- The fixed post on which a 10.5 kg camera column turns endlessly.
- Datum: top of the foot's lid, z upward.
- Lid: a round recess of 74, 6 deep; four M5 screws come up through its floor on a 62 circle.
- Lip seal for a 32 shaft, from z = 4 to 11.
- Two bearings, 25 x 47 x 12, from z = 15 and z = 37, with a sleeve between their inner rings.
- After a 7.5 sleeve, a toothed wheel from z = 56.5 to 68.5: bore 22, 6 mm keyway. It must not turn, and is clamped with both bearings by an M20 x 1.5 nut, 10 thick.
- A tube of 11 outside turns inside the post, along its full length.
- Nothing may rise above z = 83.
- Loads: 7 N m of drive torque; 75 N m of bending from knocks.
- Splashes at the seal. Two a year.

Bearings, seal and wheel all need diameters true to one axis, so the post is turned, and its seats are ground. Stainless 303 cuts freely and won't rust under the seal's lip.

The diameters step down upward, so that each piece slides on from the top: a 74 flange that fits the lid's recess, a 32 collar for the seal and as a shoulder, 25 for the bearings, 22 for the wheel, then the M20 thread. One nut clamps the whole stack against the collar. The 25 seat ends 1 mm short of the 7.5 sleeve's upper end, so the nut's force goes through the stack and not into the step.

A 12 mm bore leaves 0.5 round the turning tube. At the bearing seat 1,450 mm³ of section modulus remain, and 75 N m bends it by 52 MPa.

The flange has four M5 threads through its 6 mm. A seat for a 6 x 10 key stops the wheel from turning.

CAD program (CadQuery, mm):

```python
"""Pan spindle. Here z runs down, from the collar's shoulder under the lower bearing: z = 15 is the top of the lid."""

import math
import cadquery as cq


def polar(r, angle):
    return r * math.cos(math.radians(angle)), r * math.sin(math.radians(angle))


def circle_of(count, d, start=0):
    return [polar(d / 2, start + k * 360 / count) for k in range(count)]


BEARING_ID = 25
BEARING_W = 12
COLLAR_D = 32
SEAT_D, NUT_M, RELIEF_D, RELIEF_W, THREAD_L = 22, 20, 17.6, 3, 11
KEYS = {6: (6, 3.5, 2.8), 8: (7, 4, 3.3)}  # DIN 6885, by width: height, depth in the shaft, depth in the hub
KEY_W = 6
PULLEY_GAP = 7.5
LID_TOP = 135
PAN_STACK, PAN_GAP, SPINDLE_BORE, SPINDLE_FLANGE = 150, 10, 12, (74, 6)
SPINDLE_SCREWS = circle_of(4, 62, 45)
BIG_PULLEY = dict(teeth=60, pitch=5, under=0.57, root=1.5, depth=2.1, flank=2, tip=0.5, width=12, bore=SEAT_D, key=KEY_W)  # HTD 5M, groove H5M of ISO 13050


def bearing_end(gap):
    return -2 * BEARING_W - gap


def journal(gap, spacer, seat):
    """From the nut's end to the collar: thread, relief, pulley seat and bearing seat."""
    step = bearing_end(gap) - spacer + 1
    relief = step - 0.5 - seat
    tip = relief - RELIEF_W - THREAD_L
    return [(NUT_M / 2 - 1.5, tip), (NUT_M / 2, tip + 1.5), (NUT_M / 2, relief - RELIEF_W), (RELIEF_D / 2, relief - RELIEF_W), (RELIEF_D / 2, relief),
            (SEAT_D / 2 - 0.5, relief), (SEAT_D / 2 - 0.01, relief + 0.5), (SEAT_D / 2 - 0.01, step), (BEARING_ID / 2 - 0.5, step), (BEARING_ID / 2, step + 0.5),
            (BEARING_ID / 2, 0), (COLLAR_D / 2 - 0.5, 0), (COLLAR_D / 2, 1)]


def key_middle(gap, spacer, seat):
    return bearing_end(gap) - spacer - seat / 2


def keyseat(d, width, length, middle):
    depth = KEYS[width][1]
    plane = cq.Plane(origin=(d / 2 - depth, 0, middle), xDir=(0, 0, 1), normal=(1, 0, 0))
    return cq.Workplane(plane).slot2D(length, width).extrude(depth + 1)


PAN_JOURNAL = (PAN_GAP, PULLEY_GAP, BIG_PULLEY["width"])
SHORT_KEY = 10
SPINDLE_SEAT = PAN_STACK - LID_TOP
SPINDLE_END = SPINDLE_SEAT + SPINDLE_FLANGE[1]
SPINDLE = [*journal(*PAN_JOURNAL), (COLLAR_D / 2, SPINDLE_SEAT), (SPINDLE_FLANGE[0] / 2 - 0.03, SPINDLE_SEAT),
           (SPINDLE_FLANGE[0] / 2 - 0.03, SPINDLE_END - 0.6), (SPINDLE_FLANGE[0] / 2 - 0.6, SPINDLE_END)]

screw_holes = (
    cq.Workplane("XY", origin=(0, 0, SPINDLE_END))
    .pushPoints(SPINDLE_SCREWS)
    .circle(5 / 2)
    .extrude(-SPINDLE_FLANGE[1])
)

result = (
    cq.Workplane("XZ")
    .polyline([(SPINDLE_BORE / 2, SPINDLE[0][1]), *SPINDLE, (SPINDLE_BORE / 2, SPINDLE_END)])
    .close()
    .revolve(360, (0, 0, 0), (0, 1, 0))
    .cut(keyseat(SEAT_D, KEY_W, SHORT_KEY, key_middle(*PAN_JOURNAL)))
    .cut(screw_holes)
)
```
